- Plain bearing for the knuckles of a powered hand. Two carry each digit's gear housing on a fixed, hardened 4 mm pin.
- The housing's cheeks are aluminium, 2.3 mm thick and 14 mm apart over their outsides, each with a 5.5 mm hole on the pin's axis.
- The same bush also guides the thumb's hardened axle, 3.99 mm: once in such a cheek, once in a 5.5 mm hole through a 4 mm aluminium plate.
- Motion: up to 95°, back and forth, at 75° a second.
- Load: 600 N on each bush while a bag hangs still on the finger; far less when it moves.
- Greased at assembly, dry rooms, no later oiling.
- 1,800 a year.

The bush moves slowly and is loaded hardest when still, which suits a plain bronze ring. I use the cheek's full 2.3 mm as its length: 600 N / (4 × 2.3 mm) = 65 MPa, which phosphor bronze bears at rest.

It is turned from bar, with bore and outside in one chucking, so that they run true to each other. The outside is 5.53 mm, a 0.03 mm press in the 5.5 mm hole. That squeezes the bore by about 0.02 mm, so I turn it to 4.06 mm and get 4.04 mm in place. The pin then has 0.04 mm of play and the thumb's axle 0.05 mm, without reaming after assembly.

One end has a small lead-in, 0.3 mm long, to start it straight in the hole. There is no flange: it would stand out beyond the cheek, and the cheeks' inner faces take any push along the pin.

The model, in build123d:

```python
"""Pivot bush."""

from build123d import *

LEAD_IN = 0.3
BUSH_D, BUSH_BORE, BUSH_L, BUSH_PRESS = 5.5, 4.06, 2.3, 0.03  # the bore closes by 0.02 in its seat


def bush_profile(seat, bore, length):
    r = (seat + BUSH_PRESS) / 2
    return [(bore / 2, 0), (r, 0), (r, length - LEAD_IN), (r - LEAD_IN / 2, length), (bore / 2, length)]


def plain_bush(*sizes):
    with BuildPart() as part:
        with BuildSketch(Plane.XZ):
            Polygon(*bush_profile(*sizes), align=None)
        revolve(axis=Axis.Z)
    return part.part


result = plain_bush(BUSH_D, BUSH_BORE, BUSH_L)
```
